Design the driven side of a camera head's tilt axis: it bears the head on the right, turns it, and carries the pin that limits its travel. 80 a year.

Distances from the head's middle, along the axis:
- Head: recess of 15.3, its floor at 29.5; two 2.2 tapping screws, 16 long, 5 above and below the axis, heads seated at 40.3.
- Bearing 6802 (15 × 24 × 5) from 32.5 to 37.5; inner ring 17.9 across.
- Motor: 0.03 N m at speed, with a flanged 14-tooth GT2 pulley, 52 from the axis. The belt is 3 wide, its middle at 40.3.
- Needed at the head: 0.14 N m.
- Stops: two fixed lugs, 32.5 to 37.5 out, at radii from 14 to 21. They meet a 3 × 8 pin on radius 17.5, which stands 30° forward of upright when the head is level.
- Cover inside: radius 26.

The ratio must be at least 0.14 / 0.03 = 4.7, so I take 70 teeth to 14, which is 5 and gives 0.15 N m. The rim is then 44 across, and with the belt on it still clears the cover by 3 mm.

Journal and rim are one piece of 6061, turned in one chucking so the teeth run true to the bearing; the teeth are milled. The journal is 14.97, slid into the bearing and held with retaining compound, and a 17.6 shoulder meets only the inner ring. The rim, 4 wide, has no flanges, as those on the motor's pulley already guide the belt.

A 16 mm recess in the outer face, 2 deep, brings the screw heads to their seat at 40.3. The pin is pressed into a hole of 2.98, flush outside. It then reaches in to 34.3 and overlaps the lugs by 3.2 mm, while the rim's back clears them by 0.8.

The part in CadQuery (millimetres):

```python
"""Tilt pulley. z runs out along the tilt axis from the head's middle; with the head level, x points up and y forward."""

import math
import cadquery as cq

SIDES = (-1, 1)

CLEAR = {2: 2.4, 2.2: 2.4, 2.9: 3.2, 3: 3.4, 3.5: 4, 4: 4.5, 5: 5.5, 6: 6.6, 8: 9, 10: 11}
SMALL_LEAD_IN = 0.3
JOINT_BEARING = (15, 17.9, 24, 5)
BEARING_LIP = 1
SHOULDER_D = 17.6
BEARING_PLAY = 0.03
BELT_PITCH = 2
PITCH_LINE = 0.254
GAP_W = 1.2
GAP_DEPTH = 0.76
TILT_TEETH = 70
TEETH_W = 4
SLOT_HALF = 31.5
TILT_PULLEY_X = 38.3
PULLEY_RECESS = 16
TRUNNION_X = 29.5
TRUNNION_SEAT = 40.3
TRUNNION_BORE = 5.5
TILT_RANGE = (-33, 93)
STOP_R = 17.5
STOP_PIN = (3, 8)
SEAT_GRIP = 0.02  # of the stop pin in its reamed hole
STOP_ANGLE = math.radians(sum(TILT_RANGE) / 2)
TILT_STOP = (STOP_R * math.cos(STOP_ANGLE), STOP_R * math.sin(STOP_ANGLE))
TRUNNION_SCREWS = [(s * 5, 0) for s in SIDES]


def pitch_radius(teeth):
    return teeth * BELT_PITCH / (2 * math.pi)


def tip_radius(teeth):
    return pitch_radius(teeth) - PITCH_LINE


def tooth_gaps(teeth, span):
    return (
        cq.Workplane("XY", origin=(0, 0, span[0]))
        .polarArray(tip_radius(teeth), 0, 360, teeth)
        .slot2D(2 * GAP_DEPTH, GAP_W)
        .extrude(span[1] - span[0])
    )


def trunnion_stub():
    """Radius and distance from the head's middle, from the pilot in the head to the shoulder on the bearing."""
    journal, shoulder = (JOINT_BEARING[0] - BEARING_PLAY) / 2, SLOT_HALF + BEARING_LIP + JOINT_BEARING[3]
    return [(TRUNNION_BORE / 2, TRUNNION_X), (journal - SMALL_LEAD_IN, TRUNNION_X), (journal, TRUNNION_X + SMALL_LEAD_IN), (journal, shoulder),
            (SHOULDER_D / 2, shoulder)]


tip, face = tip_radius(TILT_TEETH), TILT_PULLEY_X + TEETH_W
pulley = (
    cq.Workplane("XZ")
    .polyline(trunnion_stub() + [(SHOULDER_D / 2, TILT_PULLEY_X), (tip, TILT_PULLEY_X), (tip, face), (TRUNNION_BORE / 2, face)])
    .close()
    .revolve(360, (0, 0, 0), (0, 1, 0))
    .cut(tooth_gaps(TILT_TEETH, (TILT_PULLEY_X, face)))
    .copyWorkplane(cq.Workplane("XY", origin=(0, 0, face)))
    .pushPoints([(0, 0)])
    .hole(PULLEY_RECESS, face - TRUNNION_SEAT)
    .pushPoints([TILT_STOP])
    .hole(STOP_PIN[0] - SEAT_GRIP)
    .pushPoints(TRUNNION_SCREWS)
    .hole(CLEAR[2.2])
)

result = pulley
```
